Behind a monochromator's exit slit, one body must hold the optics that feed a fibre and a reference diode. Yearly need: 800.

Origin at the slit's centre, z along the beam, x toward the diode. The slit's wall has 3 mm dowels standing out 4 mm at x, y = (-13, 6) and (13, -6), and M3 threads at (-13, -6) and (13, 6).

It holds:
- a 6 mm plano-convex lens, focal length 10 mm, 2.6 mm thick, imaging the slit at full size on the fibre;
- a silica plate, 10 x 10 x 1 mm, at 45° between slit and lens, reflecting to the diode;
- the diode, in a sleeve 6 mm across and 15 mm long;
- the fibre's ferrule, 3 mm across and 8 mm long, with a 0.6 mm core. It must come out for service and return to the same focus.

Room light must not get in, and inner surfaces must not shine.

Full-size imaging needs about four focal lengths, so the fibre's face stands 41 mm from the slit and the lens's flat side at 22.5 mm. All seats are cut in one 34 x 20 x 47 mm block of aluminium 6061, milled and anodised black.

The silica plate stands in a pocket open at the top, against a 45° wall. The pocket is 17 mm long with 3.2 mm corners, which leaves 10.6 mm of straight wall for the 10 mm plate. A flat top face lets a cover close it.

The tilted plate shifts the image toward the diode by 0.31 to 0.34 mm, depending on wavelength. The ferrule's seat therefore stands 0.35 mm off the axis. A shoulder sets its focus, and an M3 set screw from below holds it.

The M3 fixing screws sit in 6 mm counterbores from 24 mm on, so 30 mm screws reach 6 mm into the wall.

The part in build123d (millimetres):

```python
"""Splitter block. The silica plate stands on the pocket's floor and lies against its wall at 45 degrees."""

from math import radians, tan
from build123d import *

CUT, LOW = Mode.SUBTRACT, (Align.CENTER, Align.CENTER, Align.MIN)
UP, DOWN, LEFT, RIGHT, FORE, AFT = (0, 0, 1), (0, 0, -1), (-1, 0, 0), (1, 0, 0), (0, -1, 0), (0, 1, 0)
PITCH = {3: 0.5, 4: 0.7, 5: 0.8, 6: 1}
CLEAR = {3: 3.4, 4: 4.5}


def at(place, *point):
    return tuple((place * Pos(*point)).position)


def way(place, direction):
    return tuple((place * Pos(*direction)).position - place.position)


def on(z, points):
    return [(p[0], p[1], z) for p in points]


LENS_SEAT = 6.1
BEAM_D = 5
FERRULE_D, FERRULE_L, PROUD, SHOULDER_D, SHOULDER_L = 3, 6, 2, 2, 2
DOWEL_D = 3
DOWEL_IN = 4
SPLITTER_L = 47
SPLITTER_W = 34
OPTIC_H = 20
OPTIC_SCREWS = [(-13, -6), (13, 6)]
OPTIC_DOWELS = [(-13, 6), (13, -6)]
LENS_AT = 22.5
SPLITTER_AT, SPLITTER, FEED_OFFSET = 11, 10, 0.35  # the slanted plate shifts the slit's image sideways, and the feed bundle stands on that image
SPLITTER_SEAT = Plane((0, -SPLITTER / 2, SPLITTER_AT), x_dir=(1, 0, 1), z_dir=AFT).location
FEED_SEATS = [(Plane((FEED_OFFSET, 0, SPLITTER_L - FERRULE_L), x_dir=FORE, z_dir=UP).location, OPTIC_H / 2)]


def outline(x0, x1, y0, y1, r=0, plane=Plane.XY):
    with BuildSketch(plane) as sketch:
        with Locations(((x0 + x1) / 2, (y0 + y1) / 2)):
            RectangleRounded(x1 - x0, y1 - y0, r) if r else Rectangle(x1 - x0, y1 - y0)
    return sketch.sketch


def block(x0, x1, y0, y1, z0, z1, r=0, taper=0, mode=Mode.ADD):
    face = outline(x0, x1, y0, y1, r, Plane.XY.offset(z0)).face()
    return extrude(face if z1 > z0 else -face, abs(z1 - z0), taper=taper, mode=mode)


def facing(direction, points):
    return [Plane(p, z_dir=direction).location for p in points]


def peg(d, length, points=((0, 0, 0),), along=UP, draft=0, mode=Mode.ADD):
    with Locations(*facing(along, points)):
        if draft:
            Cone(d / 2, d / 2 + length * tan(radians(draft)), length, align=LOW, mode=mode)
        else:
            Cylinder(d / 2, length, align=LOW, mode=mode)


def bore(d, depth, points=((0, 0, 0),), along=UP, draft=0):
    peg(d, depth, points, along, draft, CUT)


def tapped(d, depth, points, along=UP):
    bore(d, depth, points, along)
    bore(d - PITCH[d], depth + 3 * PITCH[d], points, along)


def ferrule_taps(seats):
    return [(3, reach, [at(place, reach, 0, FERRULE_L / 2)], way(place, LEFT)) for place, reach in seats]


def ferrule_seats(seats):
    """A shoulder sets each fibre's focus, and a set screw holds it."""
    for place, _ in seats:
        bore(FERRULE_D, FERRULE_L + PROUD, [place.position], way(place, UP))
        bore(SHOULDER_D, SHOULDER_L, [place.position], way(place, DOWN))
    for taps in ferrule_taps(seats):
        tapped(*taps)


def optic_block(width, length):
    """Dowelled and screwed to a slit wall at z = 0, with a lens half way between slit and image."""
    with BuildPart() as optic:
        block(-width / 2, width / 2, -OPTIC_H / 2, OPTIC_H / 2, 0, length, r=1)
        bore(LENS_SEAT, LENS_AT)
        bore(BEAM_D, SPLITTER_L - FERRULE_L - SHOULDER_L)
        bore(DOWEL_D + 0.1, DOWEL_IN + 1, OPTIC_DOWELS)
        bore(CLEAR[3], length, OPTIC_SCREWS)
        bore(6, length, on(24, OPTIC_SCREWS))
    return optic.part


def slab(*box):
    with BuildPart() as part:
        block(*box)
    return part.part


with BuildPart() as splitter:
    add(optic_block(SPLITTER_W, SPLITTER_L))
    add(SPLITTER_SEAT * slab(-8.5, 8.5, -1, 6, 0, OPTIC_H, 3.2), mode=CUT)
    bore(LENS_SEAT, SPLITTER_W, [(3, 0, SPLITTER_AT)], RIGHT)
    ferrule_seats(FEED_SEATS)

result = splitter.part
```
